A magnet ring tells a joint drive where its output stands. It has to ride on the end of a thin tube that turns with the output and carries cables inside.

Requirements, from the ring's front face as z = 0:
- Tube: steel, 9 mm outside, 8 mm bore, ending at z = 2.
- Ring: bonded ferrite, brittle, 12 mm bore, 25 mm outside, 1.5 mm thick.
- The ring may not creep toward the circuit board, whose underside is at z = 3.2 and which has a 16 mm hole round the axis.
- A part that turns much faster ends at z = -0.3.
- Cables leave the tube here and twist as the joint moves; they must not touch its steel edge.
- Speed up to 730 degrees/s; grease vapour; no notable load.
- Yearly need: 4,000.

The hub sits between a steel tube and a brittle ring that is pressed onto it, so it should be the soft partner. Acetal is soft, and it is slippery where the cables rub. But only the ring is a press fit. With 0.08 mm of interference on the tube as well, the ferrite would be likely to crack: the fits would lie one over the other, and squeeze a wall of 1.58 mm into the 1.5 mm between tube and ring. That would press with some 60 MPa and pull the ring's bore with 1.6 times as much, about 95 MPa; the ring's own fit alone pulls it with about 8 MPa. So the hub's bore is 9.15 mm, wider than the tube. The ring, pressed on first, closes it to about 9.07 mm, and the hub then slides onto the tube and is bonded there with cyanoacrylate gel and a primer for acetal. A little gel goes into the bore beside the lip, and none onto the tube, where the hub would push it down into the fast part 0.3 mm away. It is turned from rod and parted off.

The ring sits on a 12.08 mm seat, 1.5 mm long, against a 13.6 mm collar that keeps it from moving toward the board. The hub's bore of 9.15 mm takes the tube over 2 mm. A lip then narrows to 8 mm, flush with the tube's bore: it stops the hub at the right height and covers the steel edge. Its mouth has a 0.7 mm chamfer for the cables. At 3 mm overall, the hub ends 0.2 mm short of the board. Chamfers of 0.3 mm lead the hub into the ring and onto the tube.

The part in CadQuery (millimetres):

```python
"""Leg encoder hub. Caps the cable tube: it carries the output's encoder ring, and keeps the leads off the tube's edge."""

import cadquery as cq

LEAD = 0.3  # lead-in chamfer
ENCODER_T = 1.5
ENCODER_HUB = 3
SOFT_PRESS = 0.08  # interference of the hub in the encoder ring
TUBE_PLAY = 0.15  # of the hub on the tube, where it is bonded; the ring's fit takes up about half of it

bore, tube = 8, 9  # bore, outside
output_code = (12, 25)  # bore and outside of the output's encoder ring

seat = output_code[0] + SOFT_PRESS
hub = (
    cq.Workplane("XY")
    .circle(seat / 2)
    .extrude(ENCODER_T)
    .faces(">Z")
    .workplane()
    .circle((seat + 1.5) / 2)
    .extrude(ENCODER_HUB - ENCODER_T)
    .faces(">Z")
    .workplane()
    .hole(bore)
    .faces(">Z")
    .edges(cq.selectors.RadiusNthSelector(0))
    .chamfer(0.7)
    .faces("<Z")
    .workplane()
    .hole(tube + TUBE_PLAY, ENCODER_HUB - 1)
    .faces("<Z")
    .edges()
    .chamfer(LEAD)
)

result = hub
```
